The movable end of a belt frame needs an upright cheek that braces its vertical plate from behind. The cheek stands on a base that slopes up to the rear at 20° and slides 4 mm either way across it when the belt is tightened.

Take the plate's back face at pulley-axis height as datum, x to the rear and z up:
- The plate's top edge is at z 30.
- Three M5 screws come through the plate at z 21.5, -35.5 and -92.5, and reach 12.5 mm into the cheek. They lie 5 mm in from the plate's end.
- The base's top runs from x 7, z -107 to x 86, z -78.
- A clamping shoe on the inner side sends M5 screws across at x 25.8, z -93.4 and x 62.5, z -80.1.

The cheek carries about 20 N of weight and steadies the unit; the jack and the plate joint take the belt's pull. Indoors, on view, one a year.

With so little weight to carry, the cheek's job is to keep the plate square to the base. I make it a flat 10 mm plate of 6061-T6, milled to outline and anodised black.

The screws lie 5 mm from the plate's end, so a 10 mm cheek centred on them finishes flush with that end. It leaves 2.5 mm of wall on each side of an M5 thread. The three holes in the front edge are 15 mm deep for screws that reach 12.5 mm.

The foot is cut at 20° and lies on the base along all but its front 7 mm, so the cheek slides without rocking. It has no holes from below, because a screw there would stop the sliding. The shoe's two screws go into cross holes tapped through the full 10 mm.

The depth of 73 mm leaves 8 mm of metal behind the rear cross hole. The top is level with the plate's, with a 4 mm radius at the rear corner.

CAD program (CadQuery, mm):

```python
"""Left cheek."""

import math
import cadquery as cq

FRONT_Z = 132
SLOPE = 20
RISE = math.tan(math.radians(SLOPE))
PLATE_Y = 166
PLATE_T = 12
BACK_Y = PLATE_Y + PLATE_T
AXIS_Z = 314.5
PLATE_ABOVE = 30
CHEEK_T = 10
CHEEK_D = 73
CHEEK_CORNER = 4
CHEEK_ZS = (222, 279, 336)
CHEEK_THREAD = 15
SHOE_H = 12
SHOE_SCREW_VS = (222, 261)
BASE_T = 8
BASE_VS = (200, 284)
DECK = cq.Location((0, 0, FRONT_Z), (1, 0, 0), SLOPE)


def on_deck(x, v, h=0):
    return DECK * cq.Location((x, v, h))


def cheek_foot(v, above=0):
    """A point on or above the cheek's sloping foot, in its own plane: x from the plate's back, y from the pulleys' axes."""
    _, y, z = on_deck(0, v, BASE_T + above).toTuple()[0]
    return y - BACK_Y, z - AXIS_Z


CHEEK_HOLES = [(z - AXIS_Z, 0) for z in CHEEK_ZS]
CHEEK_SHOE_HOLES = [cheek_foot(v, SHOE_H / 2) for v in SHOE_SCREW_VS]


def cheek():
    x, y = cheek_foot(BASE_VS[0])
    plate = (
        cq.Workplane("XY")
        .polyline([(0, y - x * RISE), (CHEEK_D, y + (CHEEK_D - x) * RISE), (CHEEK_D, PLATE_ABOVE), (0, PLATE_ABOVE)])
        .close()
        .extrude(CHEEK_T / 2, both=True)
        .edges("|Z").edges(">X").edges(">Y")
        .fillet(CHEEK_CORNER)
    )
    holes = cq.Workplane("YZ").pushPoints(CHEEK_HOLES).circle(5 / 2).extrude(CHEEK_THREAD)
    return plate.cut(holes)


shoe_holes = cq.Workplane("XY").pushPoints(CHEEK_SHOE_HOLES).circle(5 / 2).extrude(CHEEK_T, both=True)

result = cheek().cut(shoe_holes)
```
